A thumb sets the volume on a hand-held pipette by tipping this key one way for more and the other way for less. Measured from its pivot axis, the bezel's plate lies between 1.2 and 3.0 mm above, with an opening 12.5 × 6 mm and corners of 2.8 mm radius; across the short side, half-round seats 2.3 mm wide, open downward, run from 3.0 to 4.25 mm either side of the middle, and the key enters from below. Rubber caps over two switches with buttons 2.2 mm wide touch it from beneath at axis height, 3.5 mm to each side, and yield 0.3 mm at 2.6 N, a rubber post supports it under the axis, and its top should stand 2 mm above the bezel, level with the other keys; it is wiped with 70 % ethanol, and 3,000 are needed a year.

The key must tip but never fall out or jam in its opening. It is one ABS moulding, with pivots formed on the body instead of a separate pin.

The body is 12 × 5.5 mm, which leaves 0.25 mm all round. To press a switch by 0.3 mm at the outer edge of its button, 4.6 mm from the axis, it tips 0.3/4.6 = 0.065 rad. At the bezel's top face, 3 mm up, the sides' draft of 1° widens the gap to 0.3 mm; the key then shifts 0.2 mm there, and clears the edge by 0.1 mm if it sits in the middle. The seats leave the trunnions 0.15 mm of play to each side, so an off-centre key can touch the edge, but this only slides it back and doesn't jam it. Its height of 5 mm gives the 2 mm above the bezel, and the top edge is rounded by 0.8 mm for the thumb.

Half-round trunnions of 1 mm radius stand out 1.5 mm on each side. The seats above them keep the key in. Their flat undersides lie level with the key's own, so the mould can part there and the rubber post has a flat face to carry.

Two pockets, 2.2 mm wide and 3.7 mm deep, thin the middle of the body. The ends stay solid, to press on the caps.

The model, in OpenSCAD:

```openscad
// Rocker key.

$fn = 96;

DRAFT = 1;
BEZEL_TOP = 1.8;
KEY_PROUD = 2;
ROCKER_KEY = [12, 5.5];
KEY_FLANGE = 0.9;
KEY_PLAY = 0.3;
TRUNNION = 1;

high = KEY_FLANGE + KEY_PLAY + BEZEL_TOP + KEY_PROUD;
corner = min(ROCKER_KEY) / 2 - 0.2;
top_fillet = 0.8;
long = 2.2;
wide = 2.2;
eps = 0.01;

// one drafted corner post, rounded over at the top
module key_corner() {
    z = high - top_fillet;
    r = corner - z * tan(DRAFT) - top_fillet / cos(DRAFT);
    steps = 24;
    rotate_extrude()
        polygon(concat(
            [[0, 0], [corner, 0]],
            [for (i = [0:steps])
                let (a = DRAFT + (90 - DRAFT) * i / steps)
                [r + top_fillet * cos(a), z + top_fillet * sin(a)]],
            [[0, high]]
        ));
}

module key_body(size) {
    hull()
        for (x = [-1, 1], y = [-1, 1])
            translate([x * (size[0] / 2 - corner), y * (size[1] / 2 - corner), 0])
                key_corner();
}

// half-round trunnions
module trunnions(size) {
    rotate([90, 0, 0])
        linear_extrude(height = size[1] + 3, center = true)
            intersection() {
                circle(TRUNNION);
                translate([-2 * TRUNNION, 0])
                    square([4 * TRUNNION, 2 * TRUNNION]);
            }
}

module core() {
    r = long / 2 - 0.2;
    translate([0, 0, -eps])
        linear_extrude(height = high - 1.3 + eps)
            offset(r = r)
                square([long - 2 * r, wide - 2 * r], center = true);
}

difference() {
    union() {
        key_body(ROCKER_KEY);
        trunnions(ROCKER_KEY);
    }
    // a pocket on each side of the pivot axis
    for (side = [-1, 1])
        translate([side * (long / 2 + 0.7), 0, 0])
            core();
}
```
